A robot arm's cable bundle has to be gripped at four places, so that twist and pull stay off the plugs. This part is the fixed half of each grip.

- One end sits on a flat seat with an M8 thread. The smallest seat is a hexagon 13 mm across flats. The M8 axis is the datum.
- The bundle runs parallel to that axis, 60 mm away.
- A slit rubber liner surrounds the bundle, 30.5 mm outside and 12 mm long. It must be squeezed lightly.
- A loose cap closes the far side of the liner. Its two 5.5 mm holes lie 42 mm apart, either side of the bundle, square to the M8 axis and at half the liner's length.
- The load is the drag of flexing cables, indoors.
- 480 a year.

Everything lies in one plane except the cap's screws, so the jaw is a flat profile. It is laser-cut from 12 mm 6061-T6, as thick as the liner is long, then cross-drilled and tapped in a jig.

A 24 mm wide arm with a round end carries a 9 mm hole for the M8 screw. At 60 mm it opens into half a 30 mm bore with a 6 mm wall. The liner is 0.5 mm larger, which gives the squeeze.

The jaw stops 1 mm short of the bundle's axis. If the cap does the same, a 2 mm gap stays open and the screws press on rubber, not metal on metal.

The ears are 54 mm wide and 12 mm long in the screws' direction, so each M5 thread runs 12 mm through aluminium. At the parting, 3.5 mm of metal remains between thread and bore, and the same outside it.

CAD program (CadQuery, mm):

```python
"""Clamp jaw."""

import cadquery as cq

CLEAR = {3: 3.4, 4: 4.5, 5: 5.5, 6: 6.6, 8: 9, 10: 11, 12: 13.5, 16: 17.5}

CLAMP_REACH, CLAMP_T, CLAMP_BORE, CLAMP_WALL, CLAMP_GAP, CLAMP_W, CLAMP_EAR = 60, 12, 30, 6, 2, 54, 13
CLAMP_SCREWS = [(y, CLAMP_T / 2) for y in (-42 / 2, 42 / 2)]


def make_clamp_jaw():
    arm = cq.Workplane("XY").box(CLAMP_REACH, 2 * CLAMP_T, CLAMP_T, centered=(False, True, False))
    end = cq.Workplane("XY").circle(CLAMP_T).extrude(CLAMP_T)
    ring = cq.Workplane("XY", origin=(CLAMP_REACH, 0, 0)).circle(CLAMP_BORE / 2 + CLAMP_WALL).extrude(CLAMP_T)
    ears = cq.Workplane("XY", origin=(CLAMP_REACH - CLAMP_EAR, 0, 0)).box(
        CLAMP_EAR, CLAMP_W, CLAMP_T, centered=(False, True, False)
    )
    far_half = cq.Workplane("XY", origin=(CLAMP_REACH - CLAMP_GAP / 2, 0, 0)).box(
        CLAMP_W, CLAMP_W, CLAMP_T, centered=(False, True, False)
    )
    bore = cq.Workplane("XY", origin=(CLAMP_REACH, 0, 0)).circle(CLAMP_BORE / 2).extrude(CLAMP_T)
    pivot = cq.Workplane("XY").circle(CLEAR[8] / 2).extrude(CLAMP_T)
    screws = (
        cq.Workplane("YZ", origin=(CLAMP_REACH - CLAMP_EAR, 0, 0))
        .pushPoints(CLAMP_SCREWS)
        .circle(5 / 2)
        .extrude(CLAMP_EAR)
    )
    return arm.union(end).union(ring).union(ears).cut(far_half).cut(bore).cut(pivot).cut(screws)


result = make_clamp_jaw()
```
